Dust must stay out of a robot's base where the supply connector enters. The connector sits on a flat aluminium plate, 62 mm square and only 2 mm thick, which four M3 screws at (±25, ±25) mm from the centre pull against a milled upright face. Round the same centre the face has a 50 mm opening, and at its edge a recess of 58 mm diameter, 2 mm deep, for the seal that we need. The joint is indoors at 5 to 40 °C, does not move, and is opened only for repairs; 1,500 arms a year take one seal each.

The plate is thin and held only at its corners, so a hard rubber ring could bow it. Soft closed-cell foam seals with little force and lets no dust through its pores.

I make the ring 3 mm thick. The plate comes to rest on the face and squeezes it to the recess's 2 mm, a third, whatever the torque on the screws. The bore is 50 mm, level with the opening, and the outside 57.5 mm, which drops into the recess with 0.25 mm to spare all round. That leaves 3.75 mm of width. The screws lie 35 mm from the centre, well outside the ring, so it needs no holes.

A flat ring of one thickness is cut from sheet with a steel-rule die, which costs little at this volume.

The part in OpenSCAD (millimetres):

```openscad
// Connector gasket.

$fn = 180;

LID_GASKET_T = 3;
SOCKET_WINDOW = 50;
SOCKET_RECESS = 58;

eps = 0.01;

module ring(bore, outside, z0, z1) {
    translate([0, 0, z0])
        difference() {
            cylinder(h = z1 - z0, d = outside);
            translate([0, 0, -eps])
                cylinder(h = z1 - z0 + 2 * eps, d = bore);
        }
}

window = SOCKET_WINDOW;
recess = SOCKET_RECESS;

ring(window, recess - 0.5, 0, LID_GASKET_T);
```
